A flat steel feed tube, 13 mm wide outside, lies in a slot in an aluminium block 28 mm wide. The tube's top stands 0.6 mm above the block. Design the piece that holds it down and also carries a sensor looking into it.

Take the tube's centreline as datum. The block has M3 threads 10 mm to either side. Midway between them the tube's roof has a 4.5 mm sight hole, and the sensor is a fibre head with an M4 thread, 9 mm long, set by its depth and locked with a thin nut. Along the tube, 18 mm is free. The load is the screws' grip and the buzz of a vibrating track nearby. Forty a year.

The tube stands 0.6 mm proud, so a flat bar across it touches the tube first, and the two M3 screws pull it down on the tube. No step or lip has to be formed.

The bar is 30 x 16 mm, which covers the 28 mm block and stays inside the 18 mm allowed along the tube. I cut it by laser from 3.04 mm stainless 304. That thickness keeps it stiff between screws 20 mm apart, and gives the sensor's M4 thread 3.04/0.7 = 4.3 turns. The locking nut then holds the sensor's depth against the buzz.

Tighten the M3 screws to 0.5 N m and no more. Each then pulls with about 0.5/(0.2 x 0.003) = 830 N, 3.5 mm outside the tube's edge, which bends the bar with 830 x 3.5 = 2900 N mm. Through the M4 hole its section modulus is 12 x 3.04²/6 = 18.5 mm³, so the stress is 157 MPa, against a yield of about 210 MPa. The 1.2 N m usual for an M3 would make it about 380 MPa and leave the bar bent.

The M4 hole is at the centre, straight over the sight hole. The screw holes are 3.4 mm, 10 mm to either side. Corners are rounded to 2 mm and the edges tumbled.

The part in build123d (millimetres):

```python
"""Inlet strap. x = 0 is the tube's centreline; z = 0 is the strap's underside, on the tube's roof."""

from collections import namedtuple
from functools import cache
from math import radians, tan
from build123d import *

UP = (0, 0, 1)
DOWN = (0, 0, -1)
CUT = Mode.SUBTRACT
GA11 = 3.04
PITCH = {3: 0.5, 4: 0.7, 5: 0.8, 6: 1, 8: 1.25, 10: 1.5, 12: 1.75, 16: 2}
CLEARANCE = {3: 3.4, 4: 4.5, 5: 5.5, 6: 6.6, 8: 9, 10: 11, 12: 13.5}
COUNTERBORE = {4: 8, 5: 10, 6: 11, 8: 15, 10: 18}
DRILL_POINT = 118


def grid(xs, ys):
    return [(x, y) for x in xs for y in ys]


def pair(half, middle=0):
    return (middle - half, middle + half)


def level(z, points):
    return [(x, y, z) for x, y in points]


INLET_BLOCK_W = 28
STRAP_SCREWS = grid(pair(10), [0])
Holes = namedtuple("Holes", "kind d at depth way blind head sunk cone", defaults=(DOWN, False, 0, 0, 0))


def tapped(size, at, depth, way=DOWN, blind=False):
    return Holes("tap", size, at, depth, way, blind)


def clear(size, at, depth, way=DOWN, sunk=0):
    return Holes("drill", CLEARANCE[size], at, depth, way, False, COUNTERBORE[size] if sunk else 0, sunk)


def pilot(holes):
    """Diameter and full depth of the drill that goes before a tap or a reamer."""
    if holes.kind == "tap":
        return round(holes.d - PITCH[holes.d] + 0.01, 1), holes.depth + 3 * PITCH[holes.d] * holes.blind
    if holes.kind == "ream":
        return round(holes.d - (0.2 if holes.d < 13 else 0.5), 1), holes.depth + 2 * holes.blind
    return holes.d, holes.depth


CENTRE = [(0, 0)]
STRAP_HOLES = {"screws": clear(3, level(GA11, STRAP_SCREWS), GA11), "sensor": tapped(4, level(GA11, CENTRE), GA11)}


def boss(d, length, at=(0, 0, 0), way=UP, mode=Mode.ADD, to=None):
    """A cylinder, or a cone that ends at the diameter 'to'."""
    with Locations(Plane(origin=at, z_dir=way)):
        if to is None:
            Cylinder(d / 2, length, align=(Align.CENTER, Align.CENTER, Align.MIN), mode=mode)
        else:
            Cone(d / 2, to / 2, length, align=(Align.CENTER, Align.CENTER, Align.MIN), mode=mode)


def pad(width, height, zs, radius=0, at=CENTRE, mode=Mode.ADD):
    with BuildSketch(Plane.XY.offset(zs[0])) as outline:
        with Locations(*at):
            RectangleRounded(width, height, radius) if radius else Rectangle(width, height)
    extrude(outline.sketch, zs[1] - zs[0], mode=mode)


def drill(*groups):
    for holes in groups:
        core, reach = pilot(holes)
        for at in holes.at:
            boss(holes.d, holes.depth, at, holes.way, CUT)
            if holes.sunk:
                boss(holes.head, holes.sunk, at, holes.way, CUT)
            if holes.cone:
                boss(holes.cone, holes.cone / 2, at, holes.way, CUT, to=0)
            if holes.blind:
                boss(core, reach, at, holes.way, CUT)
                boss(core, core / 2 / tan(radians(DRILL_POINT / 2)), Vector(at) + Vector(holes.way) * reach, holes.way, CUT, to=0)


@cache
def make_inlet_strap():
    with BuildPart() as piece:
        pad(INLET_BLOCK_W + 2, 16, (0, GA11), 2)
        drill(*STRAP_HOLES.values())
    return piece.part


result = make_inlet_strap()
```
